- Shaft of a vertical 550 W motor that drives a pump below it. Heights are from the motor's flange face.
- Below: 14 mm stub, 30 long, for a clamped coupling, with a 5 x 5 x 16 key centred at -19.
- Lip seals: 15 mm track at 0 to 7, 12 mm track at 147 to 154.
- Lower bearing 6202 (bore 15) at 10 to 21, locked both ways. It takes the pump's 200 N downward thrust.
- Rotor core, bore 18, at 47 to 117, pressed on from above.
- Upper bearing 6201 (bore 12) at 135.4 to 145.4, free to slide in its housing.
- Plastic fan, hub at 158 to 170, turned by a flat 5 mm from the axis and held by a circlip.
- 1.8 N m, up to 3,450 rpm.
- 10,000 a year.

Torque hardly loads this shaft: 1.8 N m on the 11 mm left under the keyway is 7 MPa. Plain C45 will do, and the bearings and seals set the diameters.

It is turned from bar, and the seats are ground between centres so that they run true to each other. The thickest part is a 19.05 mm collar at 21 to 47 mm. Its lower face rests on the 6202 and passes the thrust on directly; a circlip groove under the bearing locks the other way. Its upper face stops the rotor.

The bearing seats are 0.01 mm over size. The seal tracks are 0.02 mm under, so the bearings slide over them. The rotor seat is 18.04 mm, a press fit, with a short cone above it to start the core.

Keyway, fan flat and the fan's circlip groove finish it. The overall length is 204 mm.

The part in FreeCAD (millimetres):

```python
"""Motor shaft."""

from math import sqrt

import FreeCAD as App
import Part
from FreeCAD import Vector

FLANGE_Z = 267
FIT = 0.04
LEAD_IN = 1.2
SHAFT_GAP = 4
KEY = 5
KEY_L = 16
KEY_DEPTH = 3
KEY_RISE = 13
HEAD_H = 99
MOTOR_Z = FLANGE_Z + HEAD_H
STUB_D = 14
STUB_L = 30
COUPLING_Z = MOTOR_Z - STUB_L - SHAFT_GAP / 2
SHIELD_H = 19
BODY_H = 128
BODY_Z = MOTOR_Z + SHIELD_H
TOP_Z = BODY_Z + BODY_H
LOWER, UPPER = (15, 21.4, 35, 11), (12, 18.4, 32, 10)  # bearings 6202 and 6201: bore, inner ring, outside, width
LOWER_Z = 10
WAVE_H = 1.6
SHAFT_GROOVE = (14.3, 1.1)
FAN_GROOVE = (11.5, 1.1)
UPPER_Z = TOP_Z - WAVE_H - UPPER[3]
CORE_H = 70
CORE_UP = 28
ROTOR_BORE = 18
COLLAR_D = 19.05
CORE_Z, CENTRE_DEEP = BODY_Z + CORE_UP, 3
FAN_Z = 524
FAN_H = 20
FAN_HUB_H = 12
FLAT = 5
FAN_CLIP_Z = FAN_Z + FAN_HUB_H + 0.2


def turned(*outline):
    """A body of revolution from its (radius, height) corners."""
    points = [Vector(r, 0, z) for r, z in outline]
    profile = Part.Face(Part.makePolygon(points + points[:1]))
    return profile.revolve(Vector(0, 0, 0), Vector(0, 0, 1), 360)


def stepped(start, *steps):
    """A round body from its steps: (diameter, height at which it ends)."""
    outline = [(0, start)]
    begin = start
    for d, end in steps:
        outline += [(d / 2, begin), (d / 2, end)]
        begin = end
    return turned(*outline, (0, begin))


def ring(outside, bore, height, z):
    base = Vector(0, 0, z)
    return Part.makeCylinder(outside / 2, height, base).cut(Part.makeCylinder(bore / 2, height, base))


MOTOR_STEPS = [(STUB_D, 0), (LOWER[0] - 0.02, LOWER_Z), (LOWER[0] + 0.01, LOWER_Z + LOWER[3]), (COLLAR_D, CORE_Z - MOTOR_Z), (ROTOR_BORE + FIT, CORE_Z + CORE_H - MOTOR_Z),
               (ROTOR_BORE - 1, UPPER_Z - MOTOR_Z), (UPPER[0] + 0.01, UPPER_Z + UPPER[3] - MOTOR_Z), (UPPER[0] - 0.02, FAN_Z + FAN_HUB_H + 4 - MOTOR_Z)]
END_Z = MOTOR_STEPS[-1][1]

shaft = stepped(-STUB_L, *MOTOR_STEPS)
ends = [e for e in shaft.Edges if isinstance(e.Curve, Part.Circle)
        and (abs(e.CenterOfMass.z + STUB_L) < 0.01 or abs(e.CenterOfMass.z - END_Z) < 0.01)]
shaft = shaft.makeChamfer(0.8, ends)

# lead-in for bearing and lip seal
shaft = shaft.cut(turned((STUB_D / 2, 0), (STUB_D / 2 + 1, 0), (STUB_D / 2 + 1, 2 * LEAD_IN)))
# and for the rotor core
shaft = shaft.fuse(Part.makeCone((ROTOR_BORE + FIT) / 2, (ROTOR_BORE - 1) / 2, 2 * LEAD_IN,
                                 Vector(0, 0, CORE_Z + CORE_H - MOTOR_Z)))

# centres for grinding
for z, inward in ((-STUB_L, 1), (END_Z, -1)):
    shaft = shaft.cut(Part.makeCone(CENTRE_DEEP / sqrt(3), 0, CENTRE_DEEP, Vector(0, 0, z), Vector(0, 0, inward)))

for groove, z in ((SHAFT_GROOVE, LOWER_Z - SHAFT_GROOVE[1]), (FAN_GROOVE, FAN_CLIP_Z - MOTOR_Z)):
    shaft = shaft.cut(ring(COLLAR_D, *groove, z))

# keyway
r = KEY / 2
y = KEY_DEPTH - STUB_D / 2
key_z = COUPLING_Z + KEY_RISE - MOTOR_Z
low, high = key_z - KEY_L / 2 + r, key_z + KEY_L / 2 - r
slot = Part.Wire([
    Part.LineSegment(Vector(r, y, low), Vector(r, y, high)).toShape(),
    Part.Arc(Vector(r, y, high), Vector(0, y, high + r), Vector(-r, y, high)).toShape(),
    Part.LineSegment(Vector(-r, y, high), Vector(-r, y, low)).toShape(),
    Part.Arc(Vector(-r, y, low), Vector(0, y, low - r), Vector(r, y, low)).toShape(),
])
shaft = shaft.cut(Part.Face(slot).extrude(Vector(0, -KEY, 0)))

# drives the fan
shaft = shaft.cut(Part.makeBox(COLLAR_D, FLAT, FAN_H, Vector(-COLLAR_D / 2, -2 * FLAT, FAN_Z - MOTOR_Z)))

result = shaft.removeSplitter()
Part.show(result)
```
